These sheets form the 50.8 mm stator stack of a servo motor: twelve coils, one to a tooth, each with 80 turns of 0.6 mm wire laid by a needle, round an eight-pole rotor 37.6 mm across at 5,000 rpm. About the common axis, the stack sits in an aluminium housing bored 84 mm (+0 / -0.035), which is heated to 160 °C for fitting, and two 3 mm pins, in line along the axis, reach inward from that bore to 39.6 mm radius to hold 7.91 N m when the housing runs hot. The slots also have to take about 1.1 mm of insulation on each wall, and the year's need is 1,728,000 sheets.

Four pole pairs at 5,000 rpm give 333 Hz, so I choose thin sheet, 0.35 mm M270-35A, to limit iron loss. Well over a million pieces a year call for a progressive die.

- **Outside:** 84.1 ± 0.047 mm grips the housing by 0.05 to 0.18 mm. At 160 °C the bore grows by 0.28 mm, so the stack still drops in.
- **Bore:** 38.6 mm leaves 0.5 mm to the rotor.
- **Teeth:** 5.5 mm wide. Each gathers the flux of 30° of magnet. The iron behind the slots carries up to half a magnet's, 19°, which at the teeth's flux density takes 5.5 × 19/30 = 3.5 mm; at least 3.7 mm remains. Between the keyway and the slots beside it only 3.1 mm remains, so the flux is some 13% denser there than in the teeth. I accept that, as this neck is short and lies at one tooth of twelve.
- **Slot mouth:** 2.2 mm, open for the winding needle.
- **Outer notches:** a 3.06 mm keyway with its floor at 39.4 mm radius clears the pins' ends. Four round notches, 1 mm deep, keep the weld seams below the outside. All five lie behind teeth, where the iron is deepest.

The part in build123d (millimetres):

```python
"""Stator lamination."""

import math
from build123d import *

SHRINK = 0.1  # the stator over the nominal size of its M7 seat; it goes in with the housing at 160 C
DOWEL_D = 3
TEETH = 12
LAM_T = 0.35
STATOR_D, STATOR_BORE = 84, 38.6
TOOTH_W, SHOE, YOKE, SLOT_MOUTH, SLOT_R = 5.5, 20.7, 37, 2.2, 0.75  # SHOE and YOKE: along the tooth, from the axis
WELD_D, WELD_DEPTH, WELD_ANGLE = 3, 1, 30  # four notches, in which the stack's seams lie under its outside
KEYWAY_W, KEYWAY_FLOOR = DOWEL_D + 0.06, 39.4  # behind the tooth along +x


def polar(radius, angle):
    return radius * math.cos(math.radians(angle)), radius * math.sin(math.radians(angle))


def turned(x, y, angle):
    cos, sin = polar(1, angle)
    return x * cos - y * sin, x * sin + y * cos


def outline(corners, plane=Plane.XY):
    """A face through corners (x, y) or (x, y, radius)."""
    with BuildSketch(plane) as face:
        Polygon(*[corner[:2] for corner in corners], align=None)
        for x, y, radius in (corner for corner in corners if len(corner) > 2):
            fillet(face.vertices().sort_by_distance((x, y, 0))[0], radius)
    return face.sketch


SLOT_ANGLE = 180 / TEETH


def beside(u, v):
    """A point of the tooth below the slot about +x."""
    return turned(u, v, -SLOT_ANGLE)


def mouth_edge(u):
    """How far out a face that lies across the tooth at u meets the slot's mouth."""
    return (u - SLOT_MOUTH / 2 * math.sin(math.radians(SLOT_ANGLE))) / math.cos(math.radians(SLOT_ANGLE))


def slot_corners():
    """One slot about +x, open toward the bore."""
    side = [(STATOR_BORE / 2 - 1, -SLOT_MOUTH / 2), (mouth_edge(SHOE), -SLOT_MOUTH / 2), (*beside(SHOE, TOOTH_W / 2), 0.5), (*beside(YOKE, TOOTH_W / 2), SLOT_R)]
    return [*side, (YOKE / math.cos(math.radians(SLOT_ANGLE)), 0, SLOT_R), *[(x, -y, *rest) for x, y, *rest in side[::-1]]]


WELD_PLACES = [polar((STATOR_D + WELD_D) / 2 - WELD_DEPTH, WELD_ANGLE + 90 * k) for k in range(4)]
KEYWAY = [(x, side * KEYWAY_W / 2, 0.25) for x, side in ((KEYWAY_FLOOR, -1), (STATOR_D / 2 + 0.5, -1), (STATOR_D / 2 + 0.5, 1), (KEYWAY_FLOOR, 1))]


def stator_flat():
    with BuildSketch() as flat:
        Circle((STATOR_D + SHRINK) / 2)
        Circle(STATOR_BORE / 2, mode=Mode.SUBTRACT)
        with PolarLocations(0, TEETH, SLOT_ANGLE):
            add(outline(slot_corners()), mode=Mode.SUBTRACT)
        with Locations(*WELD_PLACES):
            Circle(WELD_D / 2, mode=Mode.SUBTRACT)
        add(outline(KEYWAY), mode=Mode.SUBTRACT)
    return flat.sketch


with BuildPart() as lamination:
    extrude(stator_flat(), LAM_T, dir=(0, 0, 1))

result = lamination.part
```
